A robot's spring balancer is a steel tube of 273 mm outside and 257.8 mm inside, and this piece closes its rear end. In work the springs' piston, 255 mm across and 16 mm thick, comes with its back face to 33 mm from the tube's end, and a screw head of 30 mm diameter stands 20 mm out from its middle. When the balancer's rod is unpinned for service, the piston comes to rest on this piece with about 13 kN. A fitter must also be able to push the piston forward from outside, to take the load off the rod's pin. The piston's screw is put in and tightened from behind, through this piece, once it holds the springs; 300 are needed a year.

Spring force must never fly free, so the cap is a structural piece of S355 and not a cover. I turn it hollow. A rim 15 mm thick enters the tube by 28 mm and stops the piston about 5 mm behind its last working place. The hollow inside the rim leaves 8 mm behind the screw head when the piston rests there.

Eight M8 countersunk screws pass the tube's wall into the rim. They share 13 kN across their shanks, 1.6 kN each, and nothing stands out from the tube. But a 5 mm key undoes them, and a plain end face would give no warning: with the rod unpinned, the springs would throw out cap and piston. So the end face has a line engraved round it, on a circle of 220 mm, in letters 8 mm high and 0.5 mm deep, which still read under paint: "SPRINGS PRESS WITH 13 kN. UNDO SCREWS ONLY IN A PRESS".

The end wall is 15 mm thick with an M36 x 1.5 thread in its middle, normally plugged. Its core of 34.4 mm lets the piston's screw through, head and all. A jack screw in that thread pushes on the piston's screw head and frees the pin. The outer edge is rounded by 13 mm. The rim's threads are cut in an indexing jig, so that they meet the tube's holes.

CAD program (build123d, mm):

```python
"""Balancer cap."""

import math
from collections import namedtuple
from build123d import *

STOCK = 4
LEAD_IN = 0.8
PITCH = {3: 0.5, 4: 0.7, 5: 0.8, 6: 1, 8: 1.25, 10: 1.5, 12: 1.75, 16: 2, 20: 2.5, 24: 3}
SIDES = {"+X": (1, 0, 0), "-X": (-1, 0, 0), "+Y": (0, 1, 0), "-Y": (0, -1, 0), "+Z": (0, 0, 1), "-Z": (0, 0, -1)}
Round = namedtuple("Round", "r z radius")  # a rounded corner of a turned section
Hub = namedtuple("Hub", "x y r")  # an outline wraps round it
Bore = namedtuple("Bore", "side at steps face", defaults=[0])  # steps: (diameter, depth); face: the diameter that is faced
Holes = namedtuple("Holes", "side spots d depth kind sink pitch cone", defaults=["drill", None, 0, 0])  # drill, tap or ream; sink: (diameter, height) over the spot; cone: a countersink's diameter
Pad = namedtuple("Pad", "side low high")  # a faced pad: two corners of the stock that comes off
Keyway = namedtuple("Keyway", "side start end wide deep")  # along Z: the middles of its round ends, on its floor
CAN_D = 273
CAN_BORE = 257.8
CAN_CAP = 15
CAN_PLAY = 0.3
JACK_THREAD = (36, 1.5)


def outline(corners, grow=0.0):
    """A face through corners (x, y, radius) and round hubs, anticlockwise, grown all round."""
    count = len(corners)
    spots = [Vector(c[0], c[1]) for c in corners]
    wraps = [c.r if isinstance(c, Hub) else 0 for c in corners]
    normals = []
    for k in range(count):
        step = spots[(k + 1) % count] - spots[k]
        lean = math.degrees(math.asin((wraps[(k + 1) % count] - wraps[k]) / step.length))
        normals.append(step.normalized().rotate(Axis.Z, -90 - lean))
    arcs = []
    for k, corner in enumerate(corners):
        before, after = normals[k - 1], normals[k]
        turn = math.degrees(math.atan2(before.cross(after).Z, before.dot(after)))
        if isinstance(corner, Hub):
            centre, radius, turn = spots[k], corner.r, turn % 360
        else:
            radius = math.copysign(corner[2] if len(corner) > 2 else 0, turn)
            centre = spots[k] - (before + after) * (radius / (1 + before.dot(after)))
        arcs.append([centre + before.rotate(Axis.Z, turn * part) * (radius + grow) for part in (0, 0.5, 1)])
    edges = []
    for arc, following in zip(arcs, arcs[1:] + arcs[:1]):
        if (arc[2] - arc[0]).length > 1e-6:
            edges.append(Edge.make_three_point_arc(*arc))
        edges.append(Edge.make_line(arc[2], following[0]))
    return Face(Wire(edges))


def turned(section):
    """A body of revolution about Z from its half section (r, z, corner radius)."""
    with BuildPart() as part:
        revolve(Plane.XZ * outline(section), Axis.Z)
    return part.part


def eased(section):
    """A half section, anticlockwise, with a chamfer on each outer corner: 0.5, or the corner's third size."""
    out = []
    for before, corner, after in zip(section[-1:] + section, section, section[1:] + section[:1]):
        a, b, c = (Vector(p[0], p[1]) for p in (before, corner, after))
        size = corner[2] if len(corner) > 2 else 0.5
        if isinstance(corner, Round):
            out.append(corner)
        elif b.X and size and (b - a).cross(c - b).Z > 0:
            out += [tuple(b + (other - b).normalized() * size)[:2] for other in (a, c)]
        else:
            out.append(corner[:2])
    return out


def lathe_piece(section, features=None):
    with BuildPart() as part:
        revolve(Plane.XZ * outline(section), Axis.Z)
        machine(features or {})
    return part.part


def prism(plane, corners, low, high):
    """An outline on a plane, extruded from low to high along its normal."""
    with BuildPart() as part:
        extrude(plane.offset(low) * outline(corners), high - low, dir=plane.z_dir)
    return part.part


def facing(side, at):
    """The place of a face at a point, its Z toward that side."""
    return Plane(at, x_dir=(0, 1, 0) if side[1] == "X" else (1, 0, 0), z_dir=SIDES[side]).location


def has_lead_in(bore, d):
    """A step is chamfered unless it lies behind a narrow shoulder."""
    return not any(0 < wider - d < 13 for wider, _ in bore.steps)


def bore_section(bore):
    """Half section of a stepped bore below its face."""
    section, top = [(0, 3 * STOCK)], 0
    if bore.face:
        section += [(bore.face / 2, 3 * STOCK), (bore.face / 2, 0)]
    else:
        section += [(bore.steps[0][0] / 2 + LEAD_IN, 3 * STOCK)]
    for d, depth in bore.steps:
        section += [(d / 2 + LEAD_IN, -top), (d / 2, -top - LEAD_IN)] if has_lead_in(bore, d) else [(d / 2, -top)]
        section.append((d / 2, -depth))
        top = depth
    return section + [(0, -top)]


def hole_section(holes):
    """Half section of a hole: its counterbore, its thread at the major diameter, the tap drill and its point."""
    r, depth = holes.d / 2, holes.depth
    section = [(0, holes.sink[1]), (holes.sink[0] / 2, holes.sink[1]), (holes.sink[0] / 2, 0), (r, 0)] if holes.sink else [(0, 1), (r, 1)]
    if holes.cone:
        section = [(0, 1), (holes.cone / 2, 1), (holes.cone / 2, 0), (r, r - holes.cone / 2)]
    if holes.kind == "tap":
        pitch = holes.pitch or PITCH[holes.d]
        section += [(r, -depth), (r - pitch / 2, -depth)]
        r, depth = r - pitch / 2, depth + 3 * pitch
    return section + [(r, -depth), (0, -depth - r * math.tan(math.radians(20)) * (holes.d <= 25))]


def machined(feature):
    """What the machining of a faced pad, a keyway, a bore or a set of holes takes away."""
    if isinstance(feature, Pad):
        return [Solid.make_box(*(Vector(feature.high) - Vector(feature.low)), Plane(feature.low))]
    if isinstance(feature, Keyway):
        start, end = Vector(feature.start), Vector(feature.end)
        return [prism(Plane(start, x_dir=end - start, z_dir=SIDES[feature.side]), [Hub(0, 0, feature.wide / 2), Hub((end - start).length, 0, feature.wide / 2)], 0, feature.deep + 1)]
    if isinstance(feature, Bore):
        return [facing(feature.side, feature.at) * turned(bore_section(feature))]
    hole = turned(hole_section(feature))
    return [facing(feature.side, spot) * hole for spot in feature.spots]


def machine(features):
    """Cuts the features from the part that is being built: pads and keyways, then bores, then holes."""
    for kind in (Pad, Keyway, Bore, Holes):
        if solids := [solid for feature in features.values() if isinstance(feature, kind) for solid in machined(feature)]:
            add(solids, mode=Mode.SUBTRACT, clean=False)


SPIGOT_R = (CAN_BORE - CAN_PLAY) / 2
CAP_SPIGOT = 28
CAP_TURNS = [22.5 + 45 * k for k in range(8)]
WARNING = "SPRINGS PRESS WITH 13 kN. UNDO SCREWS ONLY IN A PRESS"
WARNING_CIRCLE, LETTER_HEIGHT, LETTER_DEPTH = 220, 8, 0.5


def balancer_cap_section():
    """Its rim takes the piston, and so the springs' preload, while the rod is unpinned."""
    r = SPIGOT_R
    return eased([(0, 0), (r - 15, 0), (r - 15, -CAP_SPIGOT), (r, -CAP_SPIGOT, 1), (r, 0), (CAN_D / 2, 0), Round(CAN_D / 2, CAN_CAP, 13), (0, CAN_CAP)])


def cap_screw_thread():
    return {"cap screw": Holes("+X", [(SPIGOT_R, 0, -CAP_SPIGOT / 2)], 8, 18, "tap")}


def jack_thread():
    """A jack screw in place of the plug pushes the rod out to its pin, and takes the load off the pin."""
    return {"jack": Holes("+Z", [(0, 0, CAN_CAP)], JACK_THREAD[0], CAN_CAP + 4, "tap", pitch=JACK_THREAD[1])}


with BuildPart() as part:
    add(lathe_piece(balancer_cap_section(), jack_thread()))
    with Locations([Rot(Z=turn) for turn in CAP_TURNS]):
        machine(cap_screw_thread())
    warning_arc = Edge.make_three_point_arc(*(Vector(0, WARNING_CIRCLE / 2).rotate(Axis.Z, turn) for turn in (135, 0, -135)))  # clockwise, so that the letters stand outward
    with BuildSketch(Plane.XY.offset(CAN_CAP)):
        Text(WARNING, font_size=LETTER_HEIGHT / 0.7, path=warning_arc, position_on_path=0.5)  # capitals are about 0.7 of a font's size
    extrude(amount=-LETTER_DEPTH, clean=False, mode=Mode.SUBTRACT)

result = part.part
```
